Wanted: the anticlockwise propeller (seen from above) for a 41 g quadcopter with four rotors. Each craft has two, so 400,000 a year.

It goes straight on to a motor shaft 1.0 mm in diameter. Heights from the ground: the motor's collar ends at 25.2 mm and the shaft at 32 mm. Nothing may stand above 40 mm. The nearest part of the body at blade height is 26.9 mm from the axis.

Hover takes 0.10 N of lift at about 20,000 rpm, for which the motor has 0.56 mN·m. Full throttle is 26,500 rpm. When the craft is folded the propeller must lie flat along the body, beside its neighbour. It will hit furniture, and owners replace it by pulling it off.

Two blades, because three could not lie along the folded body. The diameter is 48 mm, which leaves 2.9 mm to the body; a larger disc needs less power, so I use most of the room.

PP survives knocks that would chip a harder plastic. Pull on the blade root is modest: 0.10 g at 14 mm and 2,775 rad/s is 11 N over about 2.5 mm², or some 4 MPa.

The pitch is 25 mm, with the angle held at 30° near the hub. The chord peaks at 8.8 mm and the tip is rounded. Sections are flat below and arched above, 0.95 mm at the crest. They are still 0.8 mm a fifth of the way in from each edge so that the mould fills, and thin to 0.4 and 0.3 mm at the edges. These thicknesses are measured along the shaft; square to the blade they are 13% less at the hub, which leaves 0.82 mm at the crest there, and 1% less at the tip.

The hub's blind bore is 4 mm deep. Past a 0.3 mm lead-in it is 0.03 mm under the shaft over 3.7 mm, so it presses on and pulls off. The hub is widest at blade height, where the injection mould parts.

CAD program (build123d, mm):

```python
"""Propeller A."""

import functools
from math import atan, cos, degrees, pi, radians, sin
from build123d import *

SHAFT_D = 1.0
SHAFT_Z1 = 32
SHAFT_GRIP = 0.03
PROP_HUB_D, PROP_Z0, PROP_Z1, BLADE_Z = 4.6, 28, 35, 31.2
PITCH, ROOT_PITCH = 25, 30
BLADE_T, NOSE_T, TRAIL_T = 0.95, 0.4, 0.3  # at the crest and at the two edges
FILL_T, FILL_SHARE = 0.8, 0.2  # a wall that fills, reached at this share of the chord from each edge
BLADE = [(1.2, 3.2, 0), (4, 4.2, -0.1), (8, 6.6, -0.3), (12, 8.3, -0.4), (16, 8.8, -0.4), (19.5, 7.9, -0.3), (22, 5.9, -0.2), (23.4, 3.6, -0.1), (24, 1.5, 0)]
DIMPLE_D = 1.5


def polar(radius, angle):
    return radius * cos(radians(angle)), radius * sin(radians(angle))


def blade_chord(radius, chord, ahead, more=0):
    """Trailing and leading edge of the anticlockwise blade that lies along +x."""
    along = Vector(0, *polar(1, min(degrees(atan(PITCH / (2 * pi * radius))), ROOT_PITCH)))
    return [Vector(radius, 0, BLADE_Z) + along * (ahead + s * (chord / 2 + more)) for s in (-1, 1)]


@functools.cache
def make_propeller_a():
    """Turns anticlockwise, seen from above."""
    with BuildPart() as propeller:
        with BuildSketch(Plane.XZ) as hub:
            Polygon((0, PROP_Z0), (PROP_HUB_D / 2 - 0.1, PROP_Z0), (PROP_HUB_D / 2, BLADE_Z), (PROP_HUB_D / 2 - 0.1, PROP_Z1), (0, PROP_Z1), align=None)
            fillet(hub.vertices().group_by(Axis.Y)[-1].sort_by(Axis.X)[-1], 1.4)
        revolve(axis=Axis.Z)
        # Blade sections: flat below, arched above, and thin at both edges
        sections, nose, trail = [], Vector(0, 0, NOSE_T / 2), Vector(0, 0, TRAIL_T / 2)
        for radius, chord, ahead in BLADE:
            trailing, leading = blade_chord(radius, chord, ahead)
            shares, heights = [0, FILL_SHARE, 0.5, 1 - FILL_SHARE, 1], [NOSE_T, FILL_T + (NOSE_T - TRAIL_T) / 2, BLADE_T, FILL_T, TRAIL_T]
            top = Edge.make_spline([(leading - nose) * (1 - k) + (trailing - trail) * k + Vector(0, 0, t) for k, t in zip(shares, heights)], parameters=shares)
            sections.append(Wire([Edge.make_line(trailing - trail, leading - nose), Edge.make_line(leading - nose, leading + nose), top, Edge.make_line(trailing + trail, trailing - trail)]))
        with PolarLocations(0, 2):
            add(Solid.make_loft(sections))
        # The shaft's blind bore with its lead-in, and the dimple in the dome
        with BuildSketch(Plane.XZ):
            bore = (SHAFT_D - SHAFT_GRIP) / 2
            Polygon((0, PROP_Z0), (bore + 0.3, PROP_Z0), (bore, PROP_Z0 + 0.3), (bore, SHAFT_Z1), (0, SHAFT_Z1), align=None)
            Polygon((0, PROP_Z1 - 1.5), (DIMPLE_D / 2 - 0.2, PROP_Z1 - 1.5), (DIMPLE_D / 2 - 0.1, PROP_Z1), (0, PROP_Z1), align=None)
        revolve(axis=Axis.Z, mode=Mode.SUBTRACT)
    return propeller.part


result = make_propeller_a()
```
